Neighbouring AA cells in a toy's battery bay lie 14.8 mm apart and point opposite ways; this part joins the plus pole of one to the minus end of the next. It slides down the bay's end wall behind two lips that leave it 0.5 mm, in slots 26.2 mm apart over their outer ends, until it stands on the bay's floor, with the cell axes 7.3 mm above that floor. The lips reach 1.7 mm from the end wall, and a plus pole passes 1.2 mm beyond them. On the minus side sits a coil spring of 3.8 mm inner diameter, soldered on. The floor is 1.5 mm thick, with a hole 3.3 mm wide and 0.6 deep against the end wall. It carries 0.6 A at most; a reversed cell must not connect. 400,000 a year.

The springs supply the pressure, so this part can be a stiff plain plate: 0.3 mm DC01 steel, stamped, and nickel plated so that it takes solder and doesn't rust. It measures 25.8 × 13 mm, with 0.5 mm corners that slip into the slots.

Two pips, 14.8 mm apart and 7.3 mm above the foot, are embossed 0.6 mm high. One meets the plus pole. The pole reaches to 1.7 − 1.2 = 0.5 mm from the wall and the pip stands 0.9 mm out, so they touch. The flat end of a reversed cell stops on the lip at 1.7 mm and stays clear of it. The other pip is 3.6 mm across at its base and centres the spring for soldering.

A lug 3 mm wide passes through the floor and is folded over behind it with a 0.3 mm inner radius, which locks the plate without a screw or glue.

The part in build123d (millimetres):

```python
"""Bridge contact, drawn lying on its back: the end wall is Z = 0, the bay's floor is Y = 0, and +Z points toward the cells.

BAY_FLOOR and CELL_Z are places in the toy, whose bay opens toward -Z.
"""

import math
from build123d import *

BOSS_DRAFT = 0.6


def tan(degrees):
    return math.tan(math.radians(degrees))


CELL_PITCH = 14.8
CELL_Z = -13.9
BAY_FLOOR = -6.6
BAY_WALL = 1.5
STRIP_T, BEND_R, CONTACT_W, CONTACT_H, CONTACT_CORNER, LUG_W, LUG_FOOT = 0.3, 0.3, 11, 13, 0.5, 3, 3
PIP_D, PIP_H = 2.4, 0.6  # an embossed pip meets a cell's plus pole, or centres a spring


def cone(at, d, z0, z1, draft=BOSS_DRAFT):
    """A round boss or core pin, d across at z0; it narrows toward z1, or widens if the draft is negative."""
    return Solid.make_cone(d / 2, d / 2 - tan(draft) * abs(z1 - z0), abs(z1 - z0), Plane((*at, z0), z_dir=(0, 0, z1 - z0)))


BRIDGE_W = CONTACT_W + CELL_PITCH
LUG_STEM = BAY_WALL - BEND_R


def pips(wide):
    """Where the axes of the cells meet a plate."""
    return [(x, BAY_FLOOR - CELL_Z) for x in sorted({(CONTACT_W - wide) / 2, (wide - CONTACT_W) / 2})]


def contact_plate(wide, lug):
    """An embossed plate with a straight lug of the given length."""
    with BuildPart() as plate:
        with BuildSketch() as flat:
            Rectangle(wide, CONTACT_H, align=(Align.CENTER, Align.MIN))
            fillet(flat.vertices(), CONTACT_CORNER)
            Rectangle(LUG_W, lug, align=(Align.CENTER, Align.MAX))
        extrude(amount=STRIP_T)
        for z, mode in ((STRIP_T, Mode.ADD), (0, Mode.SUBTRACT)):
            add([cone(at, PIP_D + 2 * PIP_H, z, z + PIP_H, 45) for at in pips(wide)], mode=mode)
    return plate.part


wide = BRIDGE_W

with BuildPart() as part:
    add(contact_plate(wide, LUG_STEM))
    with BuildSketch(Plane.YZ):
        with BuildLine():
            fold = JernArc((-LUG_STEM, STRIP_T / 2), (-1, 0), BEND_R + STRIP_T / 2, -90)
            Line(fold @ 1, fold @ 1 + (fold % 1) * LUG_FOOT)
        trace(line_width=STRIP_T)
    extrude(amount=LUG_W / 2, both=True)

result = part.part
```
